This part holds a drone's motor on the end of its arm; 1200 a year, in the open. The datum is the motor's vertical axis at the height of the arm's axis. The arm is a tube of 40 mm with a 39 mm bore. It ends 36 short of the datum and has a 2.7 mm hole on top at 43. The motor takes M4 screws on any circle from 30 to 40 mm and lifts 74 N, with 2.5 N m of torque. Its propeller turns 27 above its base and must clear the body's stubs, whose tops are at 32. A sealed M16 panel socket must face the motor from the arm's end, and no rain may enter the tube. A speed controller hangs under the motor. A fairing's floor, at -31.2, needs two M2.5 threads, 37.8 toward the body and 11 to each side.

The motor's seat, the tube and the fairing must stay in line, so I mill all three interfaces in one piece of 6061-T6 bar and anodise it against the weather.

The seat is at 22, which puts the propeller at 49, 17 mm above the stubs. It is 2 mm thick, with a 16 mm hole for the shaft and four slots that cover every circle from 30 to 40 mm. Two gussets, 1.2 mm thick and 22 mm deep at the root, carry it, then taper to a 6 mm rim round the nose. The hollow between them takes the controller, and four holes take its ties.

A 1.2 mm bulkhead shuts the tube and holds the panel socket. Behind it a spigot, 16 mm long with a 1.1 mm wall, is bonded into the bore; a boss inside takes the M2.5 screw that backs the bond. Two legs run down from the bulkhead to toes 5.5 mm thick and 4.7 mm high, which hold the fairing's threads.

The model, in build123d:

```python
"""Motor mount. Its spigot is bonded and screwed into the tube, up to a bulkhead that shuts the arm and holds the controller's socket. Two gussets carry the seat, and two toes the pod."""

import math
from build123d import *

ARM_ANGLES = (45, 135, 225, 315)
SIDES = (1, -1)
M3_CLEAR = 3.4
GLUE = 0.1  # bond line
ARM_D = 40
ARM_WALL = 0.5
TUBE_END = -36  # the tube runs on into the pod and carries the motor itself
POD_WALL = 0.8
POD_BOTTOM = -32
ARM_BORE = ARM_D - 2 * ARM_WALL
SEAT_Z = 22  # the propeller of a motor 27 high passes 17 above the stubs
SEAT_T = 2
MOUNT_W = 41
MOUNT_NOSE = 23
MOUNT_SPIGOT = (16, 1.1)  # length, wall
MOUNT_LEAD = 0.4
MOUNT_BOSS_R = 4.5  # beside the boss for its screw
MOUNT_SCREW_X = -43
BULKHEAD_T = 1.2
GUSSET_T = 1.2
GUSSET_RUN = (-28, 8)  # where the gussets start and end to taper
SEAT_RIM_Z = 16  # they run on round the nose as a rim, down to here
SEAT_POCKET_R = 6.5
CONTROLLER_TIES = ((-24, 15), (-8, 15))  # x, z of the holes by which the speed controller is tied under the seat
CONTROLLER_PLUG_Z = -3
CONTROLLER_THREAD = (16, 1, 8)  # the sealed socket's M16 x 1, and its length
TOE = (5.5, 4.7)  # thickness and height of two toes under the bulkhead; the pod's floor is screwed to them
TOE_SPAN = (16, 28)  # between them, over them
TOE_X = TUBE_END + BULKHEAD_T - TOE[0] + 2.5
TOE_Z = POD_BOTTOM + POD_WALL
MOTOR_CIRCLE = (30, 40)  # slots for four M4 on any circle between these
MOTOR_SLOT = 4.5
MOTOR_SHAFT_HOLE = 16
BOSS_T = 4.7
TUBE_SCREW = (2.5, 0.45, 5)  # ISO 7380 M2.5 x 5
TOP = (Align.CENTER, Align.CENTER, Align.MAX)
FLIP = Rot(180, 0, 0)
MOUNT_SCREW = Pos(MOUNT_SCREW_X, 0, ARM_D / 2)
POD_SCREWS = [Pos(TOE_X, side * sum(TOE_SPAN) / 4, POD_BOTTOM) * FLIP for side in SIDES]
TOE_HOLES = [Pos(0, 0, POD_WALL) * place for place in POD_SCREWS]


def mount_bore():
    """The hollow of the motor mount's spigot, seen along the arm, with the boss for its screw."""
    with BuildSketch() as bore:
        Circle(SHANK_R - MOUNT_SPIGOT[1])
        with Locations((0, SHANK_R - BOSS_T + MOUNT_BOSS_R)):
            Circle(MOUNT_BOSS_R, mode=Mode.SUBTRACT)
        fillet(bore.vertices().group_by(Axis.Y)[-1], MOUNT_BOSS_R)
    return bore.sketch


def seat_pocket():
    with BuildSketch() as pocket:
        with Locations((TUBE_END + BULKHEAD_T, 0)):
            RectangleRounded(MOUNT_NOSE - GUSSET_T - TUBE_END - BULKHEAD_T, MOUNT_W - 2 * GUSSET_T, SEAT_POCKET_R, align=(Align.MIN, Align.CENTER))
    return pocket.sketch


def bulkhead_outline():
    """Seen along the arm: a disc that shuts the tube, and two legs down to the pod's floor."""
    disc, gap, toe = MOUNT_W / 2, TOE_SPAN[0], Vector(TOE_SPAN[1] / 2, TOE_Z)
    tangent = (toe.normalized() * disc).rotate(Axis.Z, math.degrees(math.acos(disc / toe.length)))
    with BuildSketch() as outline:
        with BuildLine():
            Polyline(tangent, toe, (-toe.X, toe.Y), (-tangent.X, tangent.Y))
            ThreePointArc((-tangent.X, tangent.Y), (0, disc), tangent)
        make_face()
        with Locations((0, -disc - gap)):
            SlotOverall(2 * gap, gap, rotation=90, mode=Mode.SUBTRACT)
    return outline.sketch


def motor_holes():
    with BuildSketch() as holes:
        Circle(MOTOR_SHAFT_HOLE / 2)
        with PolarLocations(sum(MOTOR_CIRCLE) / 4, 4, ARM_ANGLES[0]):
            SlotCenterToCenter((MOTOR_CIRCLE[1] - MOTOR_CIRCLE[0]) / 2, MOTOR_SLOT)
    return holes.sketch


SHANK_R = ARM_BORE / 2 - GLUE

under, bulkhead = SEAT_Z - SEAT_T, Plane.YZ.offset(TUBE_END)
with BuildPart() as mount:
    with BuildSketch(Plane.XZ):
        Polygon((TUBE_END, SEAT_Z), (TUBE_END, 0), (GUSSET_RUN[0], 0), (GUSSET_RUN[1], SEAT_RIM_Z), (MOUNT_NOSE, SEAT_RIM_Z), (MOUNT_NOSE, SEAT_Z), align=None)
    extrude(amount=MOUNT_W / 2, both=True)
    fillet(mount.edges().filter_by(Axis.Z).group_by(Axis.X)[-1], SEAT_POCKET_R + GUSSET_T)
    with BuildSketch(Plane.XY.offset(under)):
        add(seat_pocket())
    extrude(amount=-SEAT_Z, mode=Mode.SUBTRACT)
    with BuildSketch(bulkhead):
        add(bulkhead_outline())
    extrude(amount=BULKHEAD_T)
    with BuildSketch(bulkhead):
        add(bulkhead_outline())
        with Locations((0, TOE_Z)):
            Rectangle(MOUNT_W, 2 * TOE[1], mode=Mode.INTERSECT)
    extrude(amount=BULKHEAD_T - TOE[0])
    with BuildSketch(bulkhead):
        Circle(SHANK_R)
        add(mount_bore(), mode=Mode.SUBTRACT)
    extrude(amount=-MOUNT_SPIGOT[0])
    chamfer(mount.faces().sort_by(Axis.X)[0].outer_wire().edges(), MOUNT_LEAD)
    with BuildSketch(bulkhead), Locations((0, CONTROLLER_PLUG_Z)):
        Circle(CONTROLLER_THREAD[0] / 2 + GLUE)
    extrude(amount=BULKHEAD_T, mode=Mode.SUBTRACT)
    with BuildSketch(Plane.XY.offset(SEAT_Z)):
        add(motor_holes())
    extrude(amount=-SEAT_T, mode=Mode.SUBTRACT)
    with Locations(MOUNT_SCREW, *TOE_HOLES):
        Cylinder(TUBE_SCREW[0] / 2, 2 * BOSS_T, align=TOP, mode=Mode.SUBTRACT)
    with Locations(*[(x, 0, z) for x, z in CONTROLLER_TIES]):
        Cylinder(M3_CLEAR / 2, 2 * MOUNT_W, rotation=(90, 0, 0), mode=Mode.SUBTRACT)

result = mount.part
```
